The middle part of a toy gear motor's case holds the motor on one side and carries gears on the other. With x from the case's centre and z from its rear face, it meets a rear cover at z = 6.5 (outline 49 × 25 mm) and a gear cover at z = 30.5. Each end wall of the rear cover has a notch in its middle for the motor's leads, 4.4 mm wide at z = 1.5 and open toward this part; at the end where the leads come out a grommet takes it up to z = 4.5, at the other end it stays open that far, and this part closes the rest of both. The motor's front is at x = 11.25, z = 29; it has flats 15.1 mm apart across x and a 6.15 mm nose, 1.7 mm long. A 2 mm steel pin at x = 0.75 starts at z = 27, has its far end in the gear cover, takes 10 N sideways at this end and carries a gear with its underside at z = 31.2. A 4.8 mm shaft at x = -11.5 passes through a second gear, underside at z = 33.4. Two 2.2 mm screws run through at (21.6, 9.6) and (-21.6, -9.6), and the rear cover's pegs enter on the other diagonal. 20,000 a year.

One deck, 1.5 mm thick, does both jobs: the motor's front bears on its underside and the gears run above it. The nose sits in a 6.25 mm hole, which sets the motor's distance from the gears. A cross wall and two ribs, 12 mm deep, stand along the flats and stop the motor from turning.

Gears that rubbed on the whole deck would waste torque. Each therefore turns on a small raised seat, 0.1 mm below its nominal underside. The pin is pressed 4.1 mm deep into a boss, and the shaft runs in a 5 mm bore.

At 20,000 a year it is moulded in ABS, open toward the rear, with 1.5 mm walls. They lean 0.6 degrees, so the body is 0.5 mm narrower at the gear end. The long corner holes are formed by pins from both sides that meet half way, where the holes are 2.4 mm wide. Low lips on the gear side locate the cover.

The part in CadQuery (millimetres):

```python
"""Case body."""

import math
import cadquery as cq

DRAFT = 0.6  # degrees, on moulded walls
SHUT_OFF = 3.5  # degrees, where the halves of a mould close on each other
INSIDE_R, FLOOR_R = 0.9, 0.75  # between the walls of a moulded shell, and between wall and floor
LEAD_IN = 0.3
CASE_L = 49
CASE_W = 25
CASE_WALL = 1.5
CASE_CORNER = 2
REAR_SEAM = 6.5
GEAR_SEAM = 30.5
GEAR_DECK = 1.5
COVER_WALL = 1.2  # the gear cover's sides, which stand 0.7 clear of the largest wheels
CORNER_X, CORNER_Y, COLUMN_R, CASE_HOLE = 21.6, 9.6, 2.6, 2.4
NOTCH_W, NOTCH_H = 4.4, 3
LIP, LIP_H, LIP_PLAY = 1.2, 1.2, 0.05
SHAFT_X = -11.5
RUNNING = 0.2  # play in moulded bearings
MODULE = 0.5
STAGES = ((9, 33), (10, 39), (16, 33), (10, 39))
PIN_X = SHAFT_X + MODULE * sum(STAGES[3]) / 2
CAN_X = PIN_X + MODULE * sum(STAGES[0]) / 2
FACES, LAYER_GAP = (1.5, 1.6, 2.2, 4.8), 0.7  # the gap is wider than the gears can float
LAYERS = [GEAR_SEAM + (k + 1) * LAYER_GAP + sum(FACES[:k]) for k in range(4)]  # underside of each wheel
GEAR_FLOAT = 0.1
PIN_D = 2
PIN_Z = 27
PIN_BOSS_D = 4.4
PIN_PRESS = 0.03
GEAR_SEAT_D = 6.9
SPINDLE_D = 4.8
CAN_FLATS = 15.1
CAN_NOSE_D = 6.15
NOSE_PLAY = 0.1
CAN_Z = GEAR_SEAM - GEAR_DECK
CRADLE_H, CRADLE_WALL, CRADLE_R = 12, 1.4, 0.7


def slope(height, degrees=DRAFT):
    """How far a drafted wall leans over that height."""
    return height * math.tan(math.radians(degrees))


def level(z):
    return cq.Workplane("XY", origin=(0, 0, z))


def circles(points, d, z):
    return level(z).pushPoints(points).circle(d / 2)


def oblongs(points, length, width, z):
    return level(z).pushPoints(points).rect(length, width)


CORNERS = [(sx * CORNER_X, sy * CORNER_Y) for sx in (-1, 1) for sy in (-1, 1)]
NECK = slope(GEAR_SEAM - REAR_SEAM)  # by which the body narrows toward the gear cover
WAIST_Z = (REAR_SEAM + GEAR_SEAM) / 2  # where the body's corner holes are narrowest


def room_outline(z, inset, narrower):
    """The inside of the case, less its four corner columns."""
    r = COLUMN_R - narrower
    blocks = [(x + math.copysign(r, x), y + math.copysign(r, y)) for x, y in CORNERS]
    return (
        cq.Sketch()
        .rect(CASE_L - 2 * (inset + CASE_WALL), CASE_W - 2 * (inset + CASE_WALL))
        .push(blocks)
        .rect(4 * r, 4 * r, mode="s")
        .reset()
        .vertices("not (<X or >X or <Y or >Y)")
        .fillet(r)
        .reset()
        .vertices("<X or >X or <Y or >Y")
        .fillet(INSIDE_R)
        .reset()
        .moved(cq.Location(cq.Vector(0, 0, z)))
    )


def case_room(z, inset, depth):
    """The hollow of a case part, from its mouth at z to its floor."""
    lean = slope(abs(depth))
    return (
        cq.Workplane("XY")
        .placeSketch(room_outline(z, inset, lean), room_outline(z + depth, inset + lean, 0))
        .loft(ruled=True)
        .faces(">Z" if depth > 0 else "<Z")
        .edges()
        .fillet(FLOOR_R)
    )


def notch_outline(bottom, top, play=0):
    """A lead notch between two heights, as seen along the case; its sides lean."""

    def half(z):
        return NOTCH_W / 2 + slope(z - CASE_WALL, SHUT_OFF) - play

    return [(-half(bottom), bottom), (half(bottom), bottom), (half(top), top), (-half(top), top)]


depth = CAN_Z - REAR_SEAM
inner_x, inner_y = CASE_L / 2 - NECK - COVER_WALL, CASE_W / 2 - NECK - COVER_WALL
flat = (CAN_FLATS + RUNNING) / 2
first_seat, second_seat = [z - GEAR_FLOAT for z in LAYERS[:2]]

part = (
    level(REAR_SEAM)
    .placeSketch(cq.Sketch().rect(CASE_L, CASE_W).vertices().fillet(CASE_CORNER).reset())
    .extrude(GEAR_SEAM - REAR_SEAM, taper=DRAFT)
    .cut(case_room(REAR_SEAM, 0, depth))
)

# Cradle for the motor's flats: a cross wall and two ribs
wall_x = CAN_X - flat - CRADLE_WALL / 2
part = (
    part.union(oblongs([(wall_x, 0)], CRADLE_WALL, CASE_W - CASE_WALL, CAN_Z).extrude(-CRADLE_H, taper=DRAFT))
    .edges(
        cq.selectors.BoxSelector(
            (wall_x - CRADLE_WALL / 2 - 0.1, -CASE_W / 2, CAN_Z - CRADLE_H + CRADLE_R),
            (wall_x + CRADLE_WALL / 2 + 0.1, CASE_W / 2, CAN_Z + 0.1),
        )
    )
    .fillet(CRADLE_R)
)
rib_l = inner_x + COVER_WALL / 2 - CAN_X - flat
ribs = [(CAN_X + flat + rib_l / 2, s * NOTCH_W) for s in (-1, 1)]
part = part.union(oblongs(ribs, rib_l, CRADLE_WALL, CAN_Z).extrude(-CRADLE_H, taper=DRAFT))
part = part.union(circles([(PIN_X, 0)], PIN_BOSS_D, CAN_Z).extrude(PIN_Z - 1 - CAN_Z, taper=DRAFT))

# Tongues that close the lead notches, and lips that locate the gear cover
for x in (-CASE_L / 2, CASE_L / 2 - CASE_WALL):
    part = part.union(
        cq.Workplane("YZ", origin=(x, 0, 0))
        .polyline(notch_outline(CASE_WALL + NOTCH_H, REAR_SEAM, LIP_PLAY))
        .close()
        .extrude(CASE_WALL)
    )
side_lips = [(0, s * (inner_y - LIP_PLAY - LIP / 2)) for s in (-1, 1)]
end_lips = [(s * (inner_x - LIP_PLAY - LIP / 2), 0) for s in (-1, 1)]
part = part.union(oblongs(side_lips, CASE_L / 2, LIP, GEAR_SEAM).extrude(LIP_H))
part = part.union(oblongs(end_lips, LIP, CASE_W / 3, GEAR_SEAM).extrude(LIP_H))

# Seats on which the first two gears turn, clear of the deck
part = (
    part.union(circles([(PIN_X, 0)], PIN_BOSS_D, GEAR_SEAM).extrude(first_seat - GEAR_SEAM, taper=DRAFT))
    .union(circles([(SHAFT_X, 0)], GEAR_SEAT_D, GEAR_SEAM).extrude(second_seat - GEAR_SEAM, taper=DRAFT))
    .cut(circles([(SHAFT_X, 0)], SPINDLE_D + RUNNING, CAN_Z).extrude(second_seat - CAN_Z))
    .cut(circles([(SHAFT_X, 0)], SPINDLE_D + RUNNING + 2 * LEAD_IN, CAN_Z).extrude(LEAD_IN, taper=45))
    .cut(circles([(CAN_X, 0)], CAN_NOSE_D + NOSE_PLAY, CAN_Z).extrude(GEAR_DECK))
    .cut(circles([(CAN_X, 0)], CAN_NOSE_D + NOSE_PLAY + 2 * LEAD_IN, CAN_Z).extrude(LEAD_IN, taper=45))
    .cut(circles([(PIN_X, 0)], PIN_D - PIN_PRESS, PIN_Z).extrude(first_seat - PIN_Z))
    .cut(circles([(PIN_X, 0)], PIN_D - PIN_PRESS + 2 * LEAD_IN, first_seat).extrude(-LEAD_IN, taper=45))
)
for s in (-1, 1):
    part = part.cut(circles(CORNERS, CASE_HOLE, WAIST_Z).extrude(s * (WAIST_Z - REAR_SEAM), taper=-DRAFT))

result = part
```
